- Steadies a hanging bar that guides a robot's control cable off its reel.
- The bar is 16 mm round. It is fixed on the roof of an equipment box and hangs down behind the box's rear wall. It must still slide lengthwise when it is fitted from above.
- The box is welded 3 mm aluminium sheet. At the level of its floor's underside, the bar's axis is 20.4 mm behind the rear wall and leans 6 degrees from upright.
- A snagged cable can push the bar sideways here with about 280 N, in any direction.
- Outdoors, with vibration from driving.
- 30 a year.

The bar needs a guide and not a clamp, so a flat tab with an eye is enough. It is laser-cut from 4 mm 5052 sheet, which welds readily to the aluminium box.

The tab is a slot shape, 30 mm wide, with 42.4 mm between the centres of its round ends. It lies flat under the floor, where about 37 mm of its length can be welded, and reaches out to the bar.

The eye is 17.5 mm. That leaves 0.75 mm all round, enough for the bar's lean through 4 mm of thickness and for sliding it in. A rim of 6 mm remains round the hole. With 280 N only 20 mm from the box, bending in the plane of the sheet is slight. The tab is painted with the box.

The part in FreeCAD (millimetres):

```python
"""Fairlead stay. Welded under the radio box; the arm, a round bar, hangs through its eye.

z = 0 is the underside of the box's floor. The origin lies 22 mm ahead of the rear wall's outer face, straight below the arm's foot on the roof, and -X points to the rear.
"""

import math
import FreeCAD as App
import Part
from FreeCAD import Vector


def polar(radius, angle):
    return radius * math.cos(math.radians(angle)), radius * math.sin(math.radians(angle))


RADIO_BOX = {"floor": 562, "roof": 900}
STAY_THICK, STAY_WIDE = 4, 30
FAIRLEAD_D = 16
FAIRLEAD_RISE = 20
FAIRLEAD_BEND = 40
FAIRLEAD_TURN = 186
FAIRLEAD_DROP = 470


def fairlead_end():
    """Where the arm ends, measured from its foot on the roof, and the way that it points there; it rises from the foot and bends over toward -X."""
    (x, z), (dx, dz) = polar(FAIRLEAD_BEND, FAIRLEAD_TURN), polar(1, FAIRLEAD_TURN + 90)
    return Vector(x - FAIRLEAD_BEND + dx * FAIRLEAD_DROP, 0, FAIRLEAD_RISE + z + dz * FAIRLEAD_DROP), Vector(dx, 0, dz)


end, way = fairlead_end()
eye = end + way * ((RADIO_BOX["floor"] - STAY_THICK / 2 - RADIO_BOX["roof"] - end.z) / way.z)

r = STAY_WIDE / 2
outline = Part.Wire([
    Part.Arc(Vector(0, -r, 0), Vector(r, 0, 0), Vector(0, r, 0)).toShape(),
    Part.LineSegment(Vector(0, r, 0), Vector(eye.x, r, 0)).toShape(),
    Part.Arc(Vector(eye.x, r, 0), Vector(eye.x - r, 0, 0), Vector(eye.x, -r, 0)).toShape(),
    Part.LineSegment(Vector(eye.x, -r, 0), Vector(0, -r, 0)).toShape(),
])
stay = Part.Face(outline).extrude(Vector(0, 0, -STAY_THICK))
stay = stay.cut(Part.makeCylinder((FAIRLEAD_D + 1.5) / 2, STAY_THICK, Vector(eye.x, 0, -STAY_THICK)))

result = stay
Part.show(result)
```
